Design the control panel on a toy astronaut's belly. It frames and guides two push buttons. Measure from the belly's flat outer face, at the panel's centre.

- The belly wall is 2 mm thick and may be recessed or pierced.
- Buttons: 14.1 x 14.2 mm with bowed sides, centred 11 mm left and right. They move 0.8 mm straight in and must not jam when pressed at a corner.
- At rest, each button's flange must be stopped 3.5 mm behind the datum.
- Relief hoses, 6 mm thick, end 23 mm left and right, with their axis 1 mm behind the datum. The panel should look connected to them.
- A child's nails may pull at any edge with 90 N.
- 100,000 a year, at low cost.

A single ABS moulding frames both buttons and guides them. The plate is 42.8 x 21.4 mm and 1.3 mm thick, with a rim 2 mm wide. It is sunk 0.6 mm into the belly so that nails find no gap under it. A 5.6 mm ferrule at each end reaches to 0.1 mm from the hose.

Behind the plate, a sleeve with a wall of about 1 mm surrounds each button with about 0.3 mm of play a side. Counting the plate, it guides over 4.2 mm, and its end is the flange's stop at 3.5 mm.

Little room is left round the sleeves, so the pegs are flat, 4.6 x 1.8 mm. Eight of them stand at the ends, between the buttons and along the sleeves, and are heat-staked behind the belly wall. One alone carries 90 N at 90 / 7.5 = 12 MPa. The raised square, triangle and circle are decoration.

The model, in FreeCAD:

```python
"""Belly panel. The origin lies on the panel's centre line, 15 mm behind the belly's outer face; -y points out of the belly and z up.
The pegs are drawn as staked; staked=False gives them as moulded."""

import FreeCAD as App
import Part
from FreeCAD import Vector
import math

FRONT, REAR = -1, 1
DEPTH = {FRONT: 15, REAR: 18}
WALL = 2
DRAFT = 1
PEG_HEAD_H = 1.2
BELLY_Z = 34.8
PANEL = (21.4, 10.7, 220, 7.2)
PANEL_SUNK, PANEL_T, PANEL_RIM_W, PANEL_RIM_H = 0.6, 1.3, 2, 1.3
SYMBOL, SYMBOL_PITCH, SYMBOL_H = 2.8, 4.5, 0.9
PANEL_PEGS = [((way * x, way * z), turn) for way in (-1, 1) for x, z, turn in ((21.6, 0, 90), (0, 7.8, 0), (12, 8.9, 0), (-12, 8.9, 0))]
BLADE, BLADE_RIM, BLADE_ROOT = (4.6, 1.8), 0.8, 0.25  # such a peg, what its staked head overlaps, and the chamfer at its root
FERRULE_D, FERRULE_X = 5.6, 22.9  # the panel's ends, where the hoses meet it
BUTTON_X, BUTTON = 11, (7.05, 7.1, 45, 4.2)
BUTTON_PLAY = 0.25
BUTTON_SEAT = -11.5
SLEEVE_T = 1.1
HOSE_Y = -14
FRONT_Y = -DEPTH[FRONT]
PANEL_BACK = FRONT_Y + PANEL_SUNK
BUTTONS = [(-BUTTON_X, BELLY_Z), (BUTTON_X, BELLY_Z)]


def lean(length, angle=DRAFT):
    return abs(length) * math.tan(math.radians(angle))


def cushion(size, grow, at, y):
    """A rounded rectangle with bowed sides."""
    w, h, bow, corner = (s + grow for s in size)
    sag_w, sag_h = h * h / (2 * bow), w * w / (2 * bow)
    # radii and centres of the right and the top side
    r_side = ((h - sag_h) ** 2 + sag_w ** 2) / (2 * sag_w)
    r_top = ((w - sag_w) ** 2 + sag_h ** 2) / (2 * sag_h)
    c_side, c_top = Vector(w - r_side, 0, 0), Vector(0, 0, h - r_top)
    # the corner's arc touches both sides from within
    span = (c_top - c_side).Length
    u = (c_top - c_side) * (1 / span)
    along = ((r_side - corner) ** 2 - (r_top - corner) ** 2 + span ** 2) / (2 * span)
    off = math.sqrt((r_side - corner) ** 2 - along ** 2)
    centre = c_side + u * along + Vector(-u.z, 0, u.x) * off
    side = c_side + (centre - c_side) * (r_side / (r_side - corner))
    top = c_top + (centre - c_top) * (r_top / (r_top - corner))
    bend = centre + (side + top - centre * 2).normalize() * corner

    points = []
    for i, j, middle in ((1, 1, (0, h)), (-1, 1, (-w, 0)), (-1, -1, (0, -h)), (1, -1, (w, 0))):
        turn = (side, bend, top) if i == j else (top, bend, side)
        points += [(i * p.x, j * p.z) for p in turn] + [middle]
    points = [Vector(at[0] + x, y, at[1] + z) for x, z in points]
    return Part.Wire([Part.Arc(points[k], points[k + 1], points[(k + 2) % 16]).toShape() for k in range(0, 16, 2)])


def rounded(centres, radius, y):
    """The outline around equal circles at the given (x, z), listed counterclockwise."""
    points = [Vector(x, y, z) for x, z in centres]
    count = len(points)
    ways = [(points[(k + 1) % count] - points[k]).normalize() for k in range(count)]
    outs = [Vector(way.z, 0, -way.x) * radius for way in ways]
    edges = []
    for k, p in enumerate(points):
        middle = p + (ways[k - 1] - ways[k]).normalize() * radius
        edges.append(Part.Arc(p + outs[k - 1], middle, p + outs[k]).toShape())
        edges.append(Part.LineSegment(p + outs[k], points[(k + 1) % count] + outs[k]).toShape())
    return Part.Wire(edges)


def prism(centres, radius, y0, y1, draft=0.0):
    """A rounded outline drawn from y0 to y1; with draft it narrows on its way."""
    start = rounded(centres, radius, y0)
    if not draft:
        return Part.Face(start).extrude(Vector(0, y1 - y0, 0))
    return Part.makeLoft([start, rounded(centres, radius - lean(y1 - y0, draft), y1)], True, True)


def tapered(size, grow, at, y0, y1, draft):
    """A cushion outline at y0, which widens by its draft toward y1."""
    ends = [cushion(size, grow + lean(y - y0, draft), at, y) for y in (y0, y1)]
    return Part.makeLoft(ends, True, True)


def blade(at, turn, y0, y1, staked, beside):
    """A flat peg with a chamfered root, from y0 through what ends at y1: with its head as staked, or as long as it is moulded.
    It needs no stock for the part of its head that lies in the piece beside it."""
    reach, radius = (BLADE[0] - BLADE[1]) / 2, BLADE[1] / 2
    dx, dz = reach * math.cos(math.radians(turn)), reach * math.sin(math.radians(turn))
    centres = [(at[0] - dx, at[1] - dz), (at[0] + dx, at[1] + dz)]
    root = prism(centres, radius + BLADE_ROOT, y0, y0 + BLADE_ROOT + 0.05, 45)
    head = prism(centres, radius + BLADE_RIM, y1, y1 + PEG_HEAD_H)
    if staked:
        return [root, prism(centres, radius, y0, y1, 0.6), head]
    stock = head.cut(beside).Volume / Part.Face(rounded(centres, radius - 0.03, y1)).Area
    return [root, prism(centres, radius, y0, y1 + stock, 0.6)]


def make_belly_panel(staked=True):
    floor = PANEL_BACK - PANEL_T
    rim = floor - PANEL_RIM_H

    ferrule_start = PANEL[0] - PANEL_RIM_W / 2
    ferrule = Part.makeCylinder(FERRULE_D / 2, FERRULE_X - ferrule_start, Vector(ferrule_start, HOSE_Y, 0), Vector(1, 0, 0))
    ferrule = ferrule.makeChamfer(0.2, [e for e in ferrule.Edges if e.CenterOfMass.x > FERRULE_X - 0.01])
    ferrule = ferrule.cut(Part.makeBox(2 * FERRULE_D, 2 * FERRULE_D, 2 * FERRULE_D, Vector(PANEL[0] - FERRULE_D, PANEL_BACK, -FERRULE_D)))

    panel = Part.Face(cushion(PANEL, 0, (0, 0), PANEL_BACK)).extrude(Vector(0, rim - PANEL_BACK, 0))
    panel = panel.cut(Part.Face(cushion(PANEL, -PANEL_RIM_W, (0, 0), rim - 0.1)).extrude(Vector(0, PANEL_RIM_H + 0.1, 0)))
    panel = panel.makeFillet(0.85, [e for e in panel.Edges if abs(e.CenterOfMass.y - rim) < 0.01])
    panel = panel.multiFuse([ferrule, ferrule.mirror(Vector(0, 0, 0), Vector(1, 0, 0))]).removeSplitter()

    # square, triangle and circle
    s = SYMBOL / 2 - 0.4
    square = [(i * s, SYMBOL_PITCH + j * s) for i, j in ((-1, -1), (1, -1), (1, 1), (-1, 1))]
    t = SYMBOL * 0.75 - 2 * 0.4
    triangle = [(t * math.cos(math.radians(a)), -0.4 + t * math.sin(math.radians(a))) for a in (90, 210, 330)]
    r = SYMBOL / 2 + 0.1
    panel = panel.multiFuse([
        prism(square, 0.4, floor, floor - SYMBOL_H, 10),
        prism(triangle, 0.4, floor, floor - SYMBOL_H, 10),
        Part.makeCone(r, r - lean(SYMBOL_H, 10), SYMBOL_H, Vector(0, floor, -SYMBOL_PITCH), Vector(0, -1, 0)),
    ]).removeSplitter()

    sleeves = [(x, 0) for x, _ in BUTTONS]  # a sleeve guides each button
    panel = panel.multiFuse([tapered(BUTTON, BUTTON_PLAY + SLEEVE_T, at, BUTTON_SEAT, PANEL_BACK, DRAFT) for at in sleeves]).removeSplitter()
    for at, turn in PANEL_PEGS:
        panel = panel.multiFuse(blade(at, turn, PANEL_BACK, FRONT_Y + WALL, staked, panel)).removeSplitter()
    for at in sleeves:
        panel = panel.cut(tapered(BUTTON, BUTTON_PLAY, at, floor - 0.1, BUTTON_SEAT + 0.1, DRAFT))
    return panel.removeSplitter().Solids[0]


result = make_belly_panel()
Part.show(result)
```
